- Stiffens the flat plate that ties together the tops of a stacker's moving mast rails.
- Datum: mast centreline and the plate's underside. The plate is 15 mm thick and 57 mm deep, front to back.
- Lift rods push up near its ends, 286 mm from the centreline; chain pulleys pull down 244 mm from it, with 12.8 kN each. The plate between them is bent so that its underside stretches.
- Pulley cheeks hang from the plate; their facing sides are at y −213.5 and +125.5 mm.
- A hook on the fork carriage comes up to 165 mm below the plate.
- Loaded at every lift. One per truck, 150 a year.

The bending moment is 12.8 kN x 42 mm = 540 Nm. The plate alone has a modulus of 57 x 15² / 6 = 2,140 mm³ and would see 250 MPa, too much for a welded piece loaded at every lift. It needs depth, not thickness.

A strip on edge below it, 65 mm deep and 12 mm thick, would bring the stress at its lower edge to about 31 MPa. But beyond the cheek at +125.5 mm it could not continue, because a pulley is in the way. The short stretch of plate from there to the chain pulley would work without it and still see 250 MPa or more, with cheeks welded across its stretched underside. Such welds bear about 80 MPa for two million lifts, and so 250 MPa for only 2,000,000 x (80 / 250)³ = 65,000, or 650 days at 100 full lifts a day.

The strip therefore stands on top of the plate, where no pulley is in the way, and runs past both chain pulleys, from y −270 to +270 mm. It is 40 mm deep and 12 mm thick, and follows the middle of the plate's depth, so that the two don't bend sideways. Between the chain pulleys the plate's underside sees 30 MPa and the strip's upper edge 65 MPa, which a fatigue test still has to prove. The hook keeps its 165 mm.

It is a plain rectangle of S355, 540 mm long, laser-cut and welded to the plate's upper face along both sides. It needs no notches.

The part in build123d (millimetres):

```python
"""Tie web, drawn lying flat: x runs across the mast from its centreline (the brief's y), and y upward from the plate's underside."""

from build123d import *

WEB_T, WEB_HEIGHT, WEB_HALF = 12, 40, 270  # half its length: it runs past both chain pulleys
TIE_T = 15  # the plate, on which it stands


def outline(*corners):
    """A face through corners (x, y), rounded where a third number gives a radius."""
    with BuildSketch(mode=Mode.PRIVATE) as face:
        area = sum(a[0] * b[1] - a[1] * b[0] for a, b in zip(corners, corners[1:] + corners[:1]))
        Polygon(*[c[:2] for c in corners[::1 if area > 0 else -1]], align=None)
        for x, y, radius in (c for c in corners if len(c) > 2):
            fillet(face.vertices().sort_by_distance((x, y, 0))[0], radius)
    return face.sketch


def pad(x0, x1, y0, y1, radius=0):
    return outline(*[(x, y, radius) if radius else (x, y) for x, y in ((x0, y0), (x1, y0), (x1, y1), (x0, y1))])


with BuildPart() as part:
    extrude(pad(-WEB_HALF, WEB_HALF, TIE_T, TIE_T + WEB_HEIGHT), WEB_T)

result = part.part
```
